We need the piece that joins a machine frame's corner post to its levelling foot. The post is an 80 x 80 mm aluminium profile with 3 mm corner radii. Measured from its axis, its end has four cores at ±20 mm both ways, tapped M8 and 20 mm deep, and a hollow at least 23 mm square in the middle. The foot is bought: an M16 stem on the post's axis, which may rise into that hollow. Its lock nut, 24 mm across flats and 8 mm high, is tightened from below against your piece with an open spanner. The frame weighs 480 kg and may rock on two feet, so count on 2.4 kN. Dry hall. 96 a year.

The stem's load has to pass from one central thread into the end of the post. A square of 12.7 mm mild steel does that, laser-cut to the post's own 80 mm outline and 3 mm corners. The thickness gives the M16 thread six turns.

Four M8 screws go up into the post's cores. They are countersunk, because the lock nut needs a spanner swung round it: the nut's corners reach 13.9 mm from the axis and the screw heads begin at 19.3 mm, so raised heads would stop the spanner. The countersinks are 4.5 mm deep and leave 8.2 mm of plate above them. An M8 x 30 then has 17.3 mm in the core, within the 20 mm that is tapped.

The plate is tumbled and zinc plated.

The model, in OpenSCAD:

```openscad
// Foot plate.

$fn = 96;

CLEAR = 9;  // M8, ISO 273 medium
COUNTERSINK = 2.24 * 8;  // ISO 10642

HEAVY = 12.7;
CELL = 40;  // grid of the profile
POST = 2 * CELL;
FOOT_STEM = 16;

CORNER_R = 3;
eps = 0.5;


// Places its children at the corners of a rectangle.
module corners(dx, dy) {
    for (i = [-1, 1], j = [-1, 1])
        translate([i * dx / 2, j * dy / 2, 0])
            children();
}

// A block centred on the z axis, its upright edges rounded by r.
module slab(wide, high, z0, z1, r) {
    translate([0, 0, z0])
        linear_extrude(z1 - z0)
            offset(r = r)
                square([wide - 2 * r, high - 2 * r], center = true);
}

module bore(d, z0, z1) {
    translate([0, 0, z0 - eps])
        cylinder(d = d, h = z1 - z0 + 2 * eps);
}

// A through hole upwards from z = 0, with a 90 degree countersink at its mouth.
module countersink_hole(d, sink, depth) {
    rotate_extrude()
        polygon([
            [0, -eps],
            [sink / 2 + eps, -eps],
            [d / 2, (sink - d) / 2],
            [d / 2, depth + eps],
            [0, depth + eps]
        ]);
}


difference() {
    slab(POST, POST, 0, HEAVY, CORNER_R);
    bore(FOOT_STEM, 0, HEAVY);
    // flush heads leave the lock nut free for a spanner
    corners(CELL, CELL)
        countersink_hole(CLEAR, COUNTERSINK, HEAVY);
}
```
